- Closes a drive tray's front against radio noise while passing cooling air.
- Datum: under the middle of the drive's front face; x right, y back, z up, in mm.
- Wraps a plastic frame: back y −4, underside z 0.1, top z 25.5, sides x −52 and, behind y −12.8, 53. The frame's lower sill ends at y −17, x −33 to 10.
- Left of x −48.5 the frame's top drops to z 19.35; a lever's toe swings above it, as far back as y −3.6.
- Next tray's underside: z 27 to 28. Drive top: z 26.6.
- Bay walls: x −53.9 and 54.9.
- Air window: x −33 to 2.5, z 2.55 to 22.95; no vent over 5 across.
- Steel sides clamp it from behind with 2.2 screws at x/z −47.2/4.2, −47.2/14.3, −32.5/4.2, 48.5/2.75, 48.5/22.75, 33.2/4.2.
- Screw heads, 4.2 across, pass at 4.9/6.95 and 24.1/18.55.
- A 7.5 x 10.6 contact board passes near x 46, z 12.6; its 7 wide cable leaves round the right corner at z 14.2.
- 200,000 yearly.

The shield must touch four uneven neighbours and spring back at every swap, so it is stamped from 0.1 mm full-hard 301 spring strip in a progressive die.

Nineteen fingers run forward over the frame, fold back and rise to z 28.5, so they press at any pitch from 27 to 28 mm. Their fold, with an inside radius of four thicknesses, is only as high as the drive, and they can flatten 1.9 mm. Most are 4 mm wide with 1.2 mm gaps, so that each can follow its own spot. The gaps run right through the fingers' free ends: if they stopped only 0.1 mm short, a sliver there would tie all nineteen together. One upright finger at each corner reaches about 0.5 mm past the wall's line.

The bottom flange is a plain contact face for the tray below. Its lip snaps over the sill and holds the shield until the sides clamp it.

The 37 hexagonal vents are 3.8 mm across flats and 4.4 mm across corners, at 4.4 mm pitch. The contact board's window is 9 x 11.2 mm, and the right-hand steel side covers it.

The part in FreeCAD (millimetres):

```python
"""EMI shield."""

import FreeCAD as App
import Part
from FreeCAD import Vector
from math import copysign, cos, radians, sin

LEFT, RIGHT, FRONT, REAR, HEIGHT = -52, 54.5, -22, -4, 25.5
MID = HEIGHT / 2
AIR_X = (-33, 2.5)
SIDE_RECESS_X = RIGHT - 1.5
SILL_X, SILL_Y = (AIR_X[0], 10), -17  # the floor is cut back under the lever's waist
PIVOT = (-42.5, -14)
SCREW_HOLE = 2.4
HEAD_HOLE = 4.8
LEFT_SCREWS, LEFT_FOOT_SCREW = [(-47.2, 4.2), (-47.2, 14.3)], (-32.5, 4.2)
RIGHT_SCREWS, RIGHT_FOOT_SCREW = [(48.5, MID - 10), (48.5, MID + 10)], (33.2, 4.2)
LINER_SCREWS = [*LEFT_SCREWS, LEFT_FOOT_SCREW, *RIGHT_SCREWS, RIGHT_FOOT_SCREW]
HALF = 12.5
KNUCKLE_Z = (7, 9.5)
TOE_Z = (KNUCKLE_Z[0], HALF - 0.2)
TOE_FLOOR = MID + TOE_Z[0] - 0.4  # the frame's top under the lever's toe
RING_X = 14.5
BOARD_SCREWS = [(-9.6, -5.8), (9.6, 5.8)]
FLEX_W = 7
FLEX_Z = 14.2
FLEX_ENDS = (42.3, 48.3)
TAB_Z = (10.4, 21)
PAD_W = 7.5
PAD_H = TAB_Z[1] - TAB_Z[0]
SHIELD_T, SHIELD_R, SIDE_R = 0.1, 0.6, 0.9
FOLD_R = 4 * SHIELD_T  # the top fingers' fold is as low as the drive's top, so that they flatten to it and spring back
SHIELD_BACK = REAR + SHIELD_T
FINGERS, FINGER_PITCH, FINGER_GAP, FINGER_X = 19, 5.2, 1.2, (-44.5, 51)
FINGER_SLOTS = [sum(FINGER_X) / 2 + (i - FINGERS / 2) * FINGER_PITCH for i in range(1, FINGERS)]
WEB_Z, SLOT_ROOT = (SHIELD_T + SHIELD_R, HEIGHT - SHIELD_R), -15.5
WEB_X, WEB_TOP_X = (LEFT - 0.3 + SIDE_R, SIDE_RECESS_X + 0.2 - SIDE_R), PIVOT[0] - 6
LEFT_FINGER_Z, RIGHT_FINGER_Z = (1.2, TOE_FLOOR - 0.2), (1.2, 20.5)
VENT_AF, VENT_PITCH, VENT_GRID, VENT_X = 3.8, 4.4, (8, 5), -15.5
CABLE_WINDOW = (FLEX_ENDS[0] - 1, -6.5, FLEX_W + 1)  # from x, round the corner to y, height
PAD_WINDOW = (PAD_W + 1.5, PAD_H + 0.6)  # from its upper left corner, for the contact board to pass; the right-hand steel side covers it
LIP_X, LIP_Y = (SILL_X[0] + 5, SILL_X[1] - 5), SILL_Y + 0.3
BOTTOM_FLANGE, LIP = [(90, SHIELD_R), REAR - SHIELD_R - LIP_Y], [(90, SHIELD_R), 0.25]
TOP_FINGER = [(90, SHIELD_R), 12.8, (-81.5, FOLD_R), 0.1, (-81.5, FOLD_R), 4.7, (-40, 12), 2.5, (-35, 1.2), 0.4]
RIGHT_FINGER = [(68, SIDE_R), 5.5, (67, 1.5), 0.8]
LEFT_FINGER = [(59, SIDE_R), 3.9, (76, 1), 0.8]


def strip(plane, start, heading, t, moves, width, hand=1):
    """Bent strip along a centre line in the plane; hand -1 bends the other way."""
    (u, v), way = start, radians(heading)
    stations = [(u, v, way)]  # the start, then the middle and the end of each move
    for move in moves:
        for _ in range(2):
            if isinstance(move, tuple):
                turn = radians(hand * move[0]) / 2
                r = copysign(move[1] + t / 2, turn)
                u += r * (sin(way + turn) - sin(way))
                v -= r * (cos(way + turn) - cos(way))
                way += turn
            else:
                u += move / 2 * cos(way)
                v += move / 2 * sin(way)
            stations.append((u, v, way))
    left, right = [[Vector(u - s * sin(a), v + s * cos(a), 0) for u, v, a in stations] for s in (t / 2, -t / 2)]

    edges = []
    for i, move in enumerate(moves):
        begin, middle, end = left[2 * i:2 * i + 3]
        edges.append(Part.Arc(begin, middle, end).toShape() if isinstance(move, tuple) else Part.makeLine(begin, end))
    edges.append(Part.makeLine(left[-1], right[-1]))
    for i, move in reversed(list(enumerate(moves))):
        end, middle, begin = right[2 * i:2 * i + 3]
        edges.append(Part.Arc(begin, middle, end).toShape() if isinstance(move, tuple) else Part.makeLine(begin, end))
    edges.append(Part.makeLine(right[0], left[0]))
    solid = Part.Face(Part.Wire(edges)).extrude(Vector(0, 0, width))
    solid.Placement = plane
    return solid


def vent_places():
    columns, rows = VENT_GRID
    return [(VENT_X + (i - (columns - j % 2 - 1) / 2) * VENT_PITCH, MID + (j - (rows - 1) / 2) * VENT_PITCH * sin(radians(60)))
            for j in range(rows) for i in range(columns - j % 2)][1:]  # the left-hand steel side's screw at -32.5/4.2 takes the first place


def shield_web():
    (x0, x1), (low, high) = WEB_X, WEB_Z
    (side_low, left_high), right_high = LEFT_FINGER_Z, RIGHT_FINGER_Z[1]
    return [(x0, side_low), (FINGER_X[0], side_low), (FINGER_X[0], low), (FINGER_X[1], low), (FINGER_X[1], side_low), (x1, side_low),
            (x1, right_high), (FINGER_X[1], right_high), (FINGER_X[1], high), (FINGER_X[0], high), (FINGER_X[0], high - 0.5),
            (WEB_TOP_X, high - 0.5), (WEB_TOP_X, left_high), (x0, left_high)]


def web_plate(points):
    """Plate of the web's thickness with the given x/z corners."""
    corners = [Vector(x, REAR, z) for x, z in points]
    return Part.Face(Part.makePolygon([*corners, corners[0]])).extrude(Vector(0, SHIELD_T, 0))


y, width = REAR + SHIELD_T / 2, FINGER_X[1] - FINGER_X[0]
yz = App.Rotation(Vector(1, 1, 1), 120)  # turns x to y, y to z and z to x
across = App.Placement(Vector(FINGER_X[0], 0, 0), yz)
x0, y0, height = CABLE_WINDOW

vent_r = VENT_AF / 2 / cos(radians(30))
holes = [web_plate([(x + vent_r * sin(radians(60 * i)), z + vent_r * cos(radians(60 * i))) for i in range(6)])
         for x, z in vent_places()]
holes += [Part.makeCylinder(SCREW_HOLE / 2, SHIELD_T, Vector(x, REAR, z), Vector(0, 1, 0)) for x, z in LINER_SCREWS]
holes += [Part.makeCylinder(HEAD_HOLE / 2, SHIELD_T, Vector(RING_X + x, REAR, MID + z), Vector(0, 1, 0)) for x, z in BOARD_SCREWS]
holes.append(Part.makeBox(PAD_WINDOW[0], SHIELD_T, PAD_WINDOW[1], Vector(x0, REAR, FLEX_Z + height / 2 - PAD_WINDOW[1])))
web = web_plate(shield_web()).cut(holes)

strips = [
    strip(across, (y, WEB_Z[1]), 90, SHIELD_T, TOP_FINGER, width),
    strip(across, (y, WEB_Z[0]), 270, SHIELD_T, BOTTOM_FLANGE, width, hand=-1),
]
lip_plane = App.Placement(Vector(LIP_X[0], 0, 0), yz)
strips.append(strip(lip_plane, (LIP_Y, SHIELD_T / 2), 180, SHIELD_T, LIP, LIP_X[1] - LIP_X[0], hand=-1))
for x, heading, moves, (z0, z1), hand in ((WEB_X[0], 180, LEFT_FINGER, LEFT_FINGER_Z, 1), (WEB_X[1], 0, RIGHT_FINGER, RIGHT_FINGER_Z, -1)):
    side_plane = App.Placement(Vector(0, 0, z0), App.Rotation())
    strips.append(strip(side_plane, (x, y), heading, SHIELD_T, moves, z1 - z0, hand))
shield = web.multiFuse(strips).removeSplitter()

# The gap passes over the top flange, and behind the web it drops to cut right through the fingers' free ends
gap_outline = [(FRONT, HEIGHT - 1), (SLOT_ROOT, HEIGHT - 1), (SLOT_ROOT, HEIGHT + 0.25), (SHIELD_BACK + 1, HEIGHT + 0.25),
               (SHIELD_BACK + 1, HEIGHT - 1), (1, HEIGHT - 1), (1, HEIGHT + 5), (FRONT, HEIGHT + 5)]
gap_corners = [Vector(-FINGER_GAP / 2, v, w) for v, w in gap_outline]
gap = Part.Face(Part.makePolygon([*gap_corners, gap_corners[0]])).extrude(Vector(FINGER_GAP, 0, 0))
shield = shield.cut([gap.translated(Vector(x, 0, 0)) for x in FINGER_SLOTS])

cable_window = Part.makeBox(RIGHT - x0, -y0, height, Vector(x0, y0, FLEX_Z - height / 2))
shield = shield.cut(cable_window)

result = shield
Part.show(result)
```
